Design the small shaft that carries an encoder's glass disc and joins it to a servo motor's shaft without play. It must come off again for service.

Measure from the floor of the motor shaft's pilot bore, which is 6 mm in diameter and 4 mm deep, with an M3 thread running 7 mm on from its floor. Two bearings, 6 mm bore with 7.2 mm inner rings, sit at 4.8 to 7.8 and 10.8 to 13.8 and are bonded on. The fixed hub round them ends at 14.6, with an 8.8 mm opening. The glass disc, 1 mm thick with an 8 mm bore, has its underside at 15.8 and is centred by adjustment before bonding. A fixed board with an 8.5 mm hole lies from 17.8 to 19. The cover's inside is at 24. Speed reaches 5,000 rpm; loads are slight. Build rate: 10,000 a year.

A central M3 screw through the shaft clamps its tip against the floor of the pilot bore. This leaves no play and comes undone from the rear. It needs a 3.2 mm hole, which still leaves a 1.4 mm wall in the journal.

The journal is 5.98 mm along its whole length, so one diameter fits the pilot bore and both bearings, with 0.02 mm for adhesive. A 7.2 mm collar bears on the inner ring only. The fillet under it is 0.1 mm, to clear the ring's 0.15 mm corner; on a 0.2 mm fillet the ring would ride up and stop 0.02 to 0.05 mm short of the collar. Above it a 14 mm flange, 0.9 mm thick, carries the disc and clears the fixed hub by 0.3 mm.

The spigot through the disc is 7.7 mm: its 0.3 mm of play lets the disc be centred on its track before bonding, and it passes the board's hole. The top is at 19.5, so an M3 × 25 screw gets 5.5 mm of thread. Stainless 303 turns cleanly from bar and doesn't rust near the optics.

The model, in CadQuery:

```python
"""Encoder shaft. Z runs to the rear; z = 0 lies 7 mm behind the floor of the pilot bore, on which the tip stands at z = -7."""

import cadquery as cq

FRONT_L = 16
FRAME_L = 59
REAR_L = 20.5
REAR_AT = FRONT_L + FRAME_L
ENCODER_AT = REAR_AT + REAR_L
LEAD_IN = 0.5
GLUE_PLAY = 0.02
B6202 = (15, 35, 11, 21.4)
MR106 = (6, 10, 3, 7.2)
REAR_BEARING_AT = 81
WAVE_AT = REAR_BEARING_AT + B6202[2]
SHAFT_END_AT = WAVE_AT + LEAD_IN
PLUG_L = 4
CENTRE_HOLE = 3.2
PAIR_TOP = 6.8
DISC_BORE = 8
DISC_H = 8.8
DISC_SEAT_D = 14
DISC_SEAT_T = 0.9
DISC_SPIGOT_D = DISC_BORE - 0.3  # before it is bonded, the disc is centred in this play
ENCODER_SHAFT_TIP, ENCODER_SHAFT_TOP = SHAFT_END_AT - PLUG_L - ENCODER_AT, 12.5

journal, tip, seat, top = (MR106[0] - GLUE_PLAY) / 2, ENCODER_SHAFT_TIP, DISC_H - DISC_SEAT_T, ENCODER_SHAFT_TOP
spigot = DISC_SPIGOT_D / 2
shaft = (
    cq.Workplane("XZ")
    .moveTo(CENTRE_HOLE / 2, tip)
    .lineTo(journal - 0.3, tip)
    .lineTo(journal, tip + 0.3)
    # The fillet under the collar is smaller than the inner ring's 0.15 corner, so that the ring seats
    .lineTo(journal, PAIR_TOP - 0.1)
    .tangentArcPoint((0.1, 0.1))
    .lineTo(MR106[3] / 2, PAIR_TOP)
    .lineTo(MR106[3] / 2, seat - 0.2)
    .tangentArcPoint((0.2, 0.2))
    .lineTo(DISC_SEAT_D / 2, seat)
    .lineTo(DISC_SEAT_D / 2, DISC_H)
    .lineTo(spigot, DISC_H)
    .lineTo(spigot, top - 0.3)
    .lineTo(spigot - 0.3, top)
    .lineTo(CENTRE_HOLE / 2, top)
    .close()
    .revolve(360, (0, 0, 0), (0, 1, 0))
)

result = shaft
```
